We need 3,000 nuts a year to clamp the inner rings of spindle bearings onto their shafts. The shaft has an M10 × 1 thread that ends 15 mm out from the bearing's face, the datum here. The bearing's bore is 10 mm, and only its inner ring may be touched, up to 12.5 mm across.

For the first 8 mm a fixed ring with a 23 mm bore surrounds the nut. Further out, a motor spigot with a 22 mm bore may come as close as 11 mm from the bearing. The nut turns with the shaft at 300 rpm and must touch neither. A hub slides along the 8 mm shaft beyond.

Tightening torque is 15 Nm, and spindle thrust can add 2,650 N. Fitters have the standard socket for KM 0 nuts, and must be able to retighten from the open end with the fixed ring in place.

The socket governs the shape. It fits an 18 mm body with four slots, 3 mm wide and 2 mm deep, but has little room inside the 23 mm ring. The slots are therefore cut from 8 to 12 mm out, just beyond the ring, and the socket never enters it.

The body is 12 mm long. A chamfer narrows its inner end from 18 to 12.5 mm, so it bears on the inner ring alone. A 13.5 mm collar carries the thread on to 15 mm. At 18 mm the nut clears the spigot by 2 mm all round.

It is turned from free-cutting steel and zinc plated. Bearing face and thread are cut in one chucking, because a face out of square would bend the shaft as the nut is tightened.

The part in CadQuery (millimetres):

```python
"""Lock nut."""

import cadquery as cq

EDGE_BREAK = 0.3  # on machined edges that a hand meets
BEARING_BORE = 10
BEARING_RECESS = 16  # from the outer face of the bearing's housing to the bearing
INNER_LAND_D = 12.5
PIN_END = 1  # from the same face to the end of the shaft's thread
LOCK_D = 18
LOCK_LENGTH = BEARING_RECESS - PIN_END
LOCK_COLLAR_D, LOCK_COLLAR = 13.5, 3
LOCK_SLOTS, LOCK_SLOT_WIDTH, LOCK_SLOT_DEPTH = 4, 3, 2  # as on a DIN 981 KM 0 nut, for its socket
LOCK_SLOT_LENGTH, LOCK_SLOT_RADIUS = 4, 0.8

body = LOCK_LENGTH - LOCK_COLLAR
nut = (
    cq.Workplane("XY")
    .circle(LOCK_D / 2)
    .extrude(body)
    .faces("<Z")
    .edges()
    .chamfer((LOCK_D - INNER_LAND_D) / 2)  # bears on the inner ring only
    .faces(">Z")
    .workplane()
    .circle(LOCK_COLLAR_D / 2)
    .extrude(LOCK_COLLAR)
    .faces(">Z")
    .edges()
    .chamfer(EDGE_BREAK)
    .faces(">Z")
    .workplane()
    .hole(BEARING_BORE)
    .faces("<Z or >Z")
    .edges(cq.selectors.RadiusNthSelector(0))
    .chamfer(EDGE_BREAK)
)
slots = (
    cq.Workplane("XY", origin=(0, 0, body))
    .polarArray(LOCK_D / 2, 0, 360, LOCK_SLOTS)
    .rect(2 * LOCK_SLOT_DEPTH, LOCK_SLOT_WIDTH)
    .extrude(-LOCK_SLOT_LENGTH)
    .edges("|Z")
    .fillet(LOCK_SLOT_RADIUS)
)

result = nut.cut(slots)
```
